Close the nose opening of a small toy aircraft and carry its lamps. Datum: x from the centre plane, y rearward, z up from the floor.

- Two shells, about 1 mm thick, close vertically and meet at z = 39.5. Half of the opening, (x, z): (24.9, 34.8), (26, 39.5), (25, 45.9), (13.8, 43.2). Underneath it runs back to y = -67.1. Two ribs under the upper shell's roof, at x = ±8, come down behind the piece to z = 41.8; their front edges are at y = -71.25.
- Skin at z = 39.5: flat at y = -74 to x = ±14.2, then straight toward (±34, -56.2), leaning back 2° above and below. Flanks run from (±24.6, -76) to (±28.2, -57.5) and lean in 8° above, 12° below. The chin slopes from (y, z) = (-73.4, 38) to (-65, 32.8). The roof's centre line rises through (-73.7, 44.7), (-67, 47) and (-58, 49); across, it is crowned to a radius of 300 mm as far as x = ±16.5, and rises 4° beyond.
- Two 4 mm lamps with 4.8 mm flanges seat at (±21.3, -64.2, 40.2). An infrared emitter in a 4 mm holder seats at (0, -68.8, 39.9). All look forward and go in from behind.

It will bump walls. No visible fixings. 200,000 a year.

All three bores look forward, so the piece is an ABS injection moulding drawn along y, and needs no slides. The visible face lies 0.05 mm under the shells' skin with a 0.1 mm gap round it. Behind the opening it widens into a rim 1.25 mm thick. Along the top this reaches 0.5 to 1 mm behind the upper shell's edge; at the sides it reaches 0.15 mm at most, so the top edge alone keeps the piece from coming out forward. The lower shell's edge carries it from below, and the upper shell's two ribs, about 0.2 mm behind it, stop it when the nose bumps a wall. Closing the shells traps it, so no screw or glue has to hold it.

The bores are 4.12 mm for the 4 mm lamps and the emitter's 4 mm holder. Round recesses of 5.1 mm take the lamp flanges and set their depth. The emitter's tube comes forward to y = -75.2, just ahead of the skin, and its mouth flares. It stands in a recess that deepens from nothing at z = 42.6 to 5.6 mm at z = 34.6. The wall behind follows that recess up to z = 41, and is about 1 mm thick there. Beside it, round the lamps, a face solid to the rim's back would be 2.35 mm thick, more than twice as much, and could sink and warp. So each of these two cheeks is cored from behind to 1.25 mm, by a large pocket between the recess and the lamp and a small one in each outer corner. The pockets leave walls of about 1.2 mm or more along the opening's edge and round the lamps' recesses. Close above, below and outside each lamp these walls run into one, with no room for a core between them, and a faint sink can still show there. So it can along the brow, where the wall behind the recess thickens above z = 41 to about 2 mm. Shallow ring grooves, 0.3 mm deep, surround the lamps.

The model, in CadQuery:

```python
"""Nose fascia. Fills the nose's opening; its rim lies behind the upper shell's edge, and both shells trap it."""

import math
import cadquery as cq

WALL = 1.0
DRAFT = 1.0
GAP = 0.1  # between fixed mouldings
SEAM = 39.5
NOSE = [(14.2, -74, 3), (34, -56.2), (34, -10)]
HEAD = [(24.6, -76), (31.8, -39)]  # the cheek's line, carried on behind the fascia
EDGE_R = 1
NOSE_DRAFT = 2
HEAD_DRAFT = 8
TRAY_DRAFT = 12
ROOF = [(-78, 42.7), (-73.7, 44.7), (-67, 47), (-58, 49), (-45, 50.3), (-31, 50.5), (-13, 49.4), (5, 47.9), (21, 46.2), (48, 42.6)]
CROWN_R, CREASE_X, SHOULDER_RISE = 300, 16.5, 4
UNDER_NOSE = [(0, -73.4, 38), (0, -65, 32.8), (10, -65, 32.8)]
TRAY_Z = 32.8
FASCIA = [(24.9, 34.8), (26, SEAM), (25, 45.9), (13.8, 43.2)]  # half of the opening, (x, z)
FASCIA_LIP = -67.1  # where it ends under the nose
LAMP_D, LAMP_FLANGE, LAMP_L = 4, 4.8, 5.6
LAMP, LAMP_RING, LAMP_DISH, RING_DEPTH = (21.3, -67.6, 40.2), (6.4, 7.9), 4.9, 0.35
PORT_Z, PORT_D, PORT_Y = 39.9, 6.6, -75.2
PORT_SEAT = PORT_Y + 6.4
SCOOP = [(42.6, 0, 12.6), (34.6, 5.6, 10.6)]  # height, depth and half width at the top and the foot of the recess round the port
# (x, z) of the pockets behind the +x cheek: beside the recess, and in the upper and the lower outer corner; they leave 1.2 to the lamp's recess and the opening's edge
CHEEK_CORES = [[(12, 35), (17.5, 35), (17.5, 41.4), (18.6, 42.9), (12, 41.4)], [(24.1, 42.9), (23.9, 44.2), (22.5, 43.9)], [(22, 36.1), (23.8, 36.1), (24.2, 37.6)]]
Y = cq.Vector(0, 1, 0)
Z = cq.Vector(0, 0, 1)
BOTH = (1, -1)


def tan(degrees):
    return math.tan(math.radians(degrees))


def mirrored(half):
    """The whole of an outline whose half lies at +x."""
    return [*half, *[(-p[0], *p[1:]) for p in reversed(half)]]


def oblong(x0, x1, y0, y1):
    return [(x1, y0), (x1, y1), (x0, y1), (x0, y0)]


def outline(points, inset=0, shrink=0):
    """A wire from anticlockwise corners (x, y, radius), drawn inset inside them and shrunk further by the draft."""
    corners, radii = [], []
    for a, b, c in zip(points[-1:] + points[:-1], points, points[1:] + points[:1]):
        start, corner, end = (cq.Vector(p[0], p[1], 0) for p in (a, b, c))
        u, v = (corner - start).normalized(), (end - corner).normalized()
        corners.append(corner + Z.cross(u + v) * ((inset + shrink) / (1 + u.dot(v))))
        radii.append(max(b[2] - inset, min(b[2], 2.6)) - shrink if len(b) > 2 else 0)
    face = cq.Face.makeFromWires(cq.Wire.makePolygon(corners, close=True))
    for corner, r in zip(corners, radii):
        if r:
            nearest = min(face.Vertices(), key=lambda vertex: (vertex.Center() - corner).Length)
            face = face.fillet2D(r, [nearest])
    return face.outerWire()


def prism(points, z0, z1, angle=DRAFT, at=None, inset=0):
    """The outline extruded from z0 to z1, narrowing by the draft angle on its way; it has its own size at the height at."""
    at, way = z0 if at is None else at, math.copysign(1, z1 - z0)
    sections = [
        outline(points, inset, (z - at) * way * tan(angle)).moved(cq.Location(cq.Vector(0, 0, z)))
        for z in sorted((z0, z1))
    ]
    return cq.Workplane(obj=cq.Solid.makeLoft(sections, True))


def block(x0, x1, y0, y1, z0, z1):
    return cq.Workplane("XY").box(x1 - x0, y1 - y0, z1 - z0, centered=False).translate((x0, y0, z0))


def peg(at, d, root, tip, angle):
    """A boss, or the core of a hole, along y; d holds at the tip."""
    high = abs(tip - root)
    way = Y * math.copysign(1, tip - root)
    return cq.Solid.makeCone(d / 2 + high * tan(angle), d / 2, high, cq.Vector(at[0], root, at[1]), way)


def rod(start, way, d, length):
    return cq.Solid.makeCylinder(d / 2, length, cq.Vector(*start), way)


def forward(points, y0, y1, at, inset=0):
    """An (x, z) outline extruded from y0 to y1, narrowing on its way; it has its own size at the place at."""
    return prism(points, -y0, -y1, DRAFT, -at, inset).rotate((0, 0, 0), (1, 0, 0), 90)


def under_roof(wall=0):
    """All below the roof: a crowned middle panel, and shoulders that rise a little from a crease on each side."""
    spread = math.degrees(math.asin(CREASE_X / CROWN_R))
    crown = cq.Vector(0, 0, ROOF[5][1] - CROWN_R)
    line = [(y, z - 1.05 * wall) for y, z in ROOF]
    profile = cq.Face.makeFromWires(
        cq.Workplane("YZ")
        .moveTo(*line[0])
        .spline(line[1:], includeCurrent=True)
        .lineTo(line[-1][0], 0)
        .lineTo(line[0][0], 0)
        .close()
        .val()
    )
    solid = cq.Workplane(obj=cq.Solid.revolve(profile.rotate(crown, crown + Y, -spread), 2 * spread, crown, crown + Y))
    for side in BOTH:
        shoulder = profile.rotate(crown, crown + Y, side * spread)
        solid = solid.union(cq.Solid.extrudeLinear(shoulder, cq.Vector(side, 0, tan(SHOULDER_RISE)) * 25))
    return solid


def head(wall, z0, z1, angle):
    return prism(mirrored(HEAD), z0, z1, angle, inset=wall).intersect(prism(mirrored(NOSE), z0, z1, NOSE_DRAFT, inset=wall))


def above_nose_facet(solid, wall):
    a, b, c = (cq.Vector(*p) for p in UNDER_NOSE)
    facet = cq.Plane(a, cq.Vector(1, 0, 0), (c - a).cross(b - a))
    return solid.intersect(cq.Workplane(facet).workplane(offset=wall).rect(200, 200).extrude(100))


def tray(wall):
    """The lower half of the head, its low edges rounded."""
    return (
        above_nose_facet(head(wall, SEAM, TRAY_Z + wall, TRAY_DRAFT), wall)
        .edges()
        .filter(lambda edge: all(0 < vertex.Center().z < SEAM - 0.5 for vertex in edge.Vertices()))
        .fillet(max(EDGE_R - wall, wall / 2))
    )


def fascia_opening(inset=0):
    return forward(mirrored(FASCIA), -60, -80, -67, inset).union(block(-24, 24, -80, FASCIA_LIP - inset, 30, 36))


def nose_body(wall):
    """The nose alone, both shells in one, at a depth under its skin."""
    return head(wall, SEAM, 54, HEAD_DRAFT).intersect(under_roof(wall)).union(tray(wall))


def scoop(wall=0):
    """The recess round the port, which sinks from the brow to the chin and flares toward the front; or that and its wall."""
    (top, top_depth, top_half), (foot, foot_depth, foot_half) = SCOOP
    sections = []
    for share in (-0.3, 1.3):
        z = top + share * (foot - top)
        y = NOSE[0][1] + top_depth + share * (foot_depth - top_depth) + 1.25 * wall
        half = top_half + share * (foot_half - top_half) + 0.5 * wall
        points = [(half + 8, y - 12, z), (half, y, z), (-half, y, z), (-half - 8, y - 12, z)]
        sections.append(cq.Wire.makePolygon([cq.Vector(*p) for p in points], close=True))
    return cq.Workplane(obj=cq.Solid.makeLoft(sections, True))


def behind_fascia(inside):
    depth = 2.4 * WALL
    room = head(depth, SEAM, 60, HEAD_DRAFT).union(above_nose_facet(head(depth, SEAM, 25, TRAY_DRAFT), 1.3 * WALL))
    # Pockets that thin the face round the lamps from behind.
    for plan in CHEEK_CORES:
        for side in BOTH:
            core = [(side * x, z) for x, z in plan][::side]
            room = room.union(forward(core, -60, -80, -67).intersect(inside))
    return room.cut(scoop(WALL)).union(block(-20.6, 20.6, FASCIA_LIP - GAP, -50, 30, 36))


lamp_seat_y = LAMP[1] + LAMP_L - 2.2
lamp_seats = [(side * LAMP[0], lamp_seat_y, LAMP[2]) for side in BOTH]
diode_seats = [*lamp_seats, (0, PORT_SEAT, PORT_Z)]
inside = nose_body(WALL + 0.3)
ring_floor = nose_body(RING_DEPTH)

low = FASCIA[0][1] + GAP
part = nose_body(0.05).intersect(fascia_opening(GAP))
part = part.union(nose_body(WALL + GAP + 0.05).intersect(forward(oblong(-27, 27, low, 50), -60, -80, -67)))
part = part.cut(behind_fascia(inside)).cut(scoop())
part = part.cut(block(-50, 50, -62, -40, 20, 70))

part = part.union(peg((0, PORT_Z), PORT_D - 0.6, PORT_Y + 3, PORT_Y, 4))
part = part.union(rod((0, PORT_Y + 3, PORT_Z), Y, PORT_D - 0.6 + 6 * tan(4), PORT_SEAT - PORT_Y - 3))

for side in BOTH:
    boss = peg((side * LAMP[0], LAMP[2]), LAMP_D + 2.4, lamp_seat_y - 5, lamp_seat_y, 2)
    part = part.union(cq.Workplane(obj=boss).intersect(inside))
    # A shallow dish and a groove round a lamp.
    inner, outer, dish = (rod((side * LAMP[0], -60, LAMP[2]), Y * -1, d, 20) for d in (*LAMP_RING, LAMP_DISH))
    part = part.cut(cq.Workplane(obj=outer).cut(inner).cut(ring_floor))
    part = part.cut(cq.Workplane(obj=dish).cut(ring_floor))

# Room for the diodes' flanges.
for at in lamp_seats:
    part = part.cut(rod(at, Y, LAMP_FLANGE + 0.3, 6))
for at in diode_seats:
    part = part.cut(rod(at, Y * -1, LAMP_D + 0.12, 8))
part = part.cut(peg((0, PORT_Z), LAMP_D - 0.1, PORT_Y, PORT_Y + 2.6, 6))

result = part
```
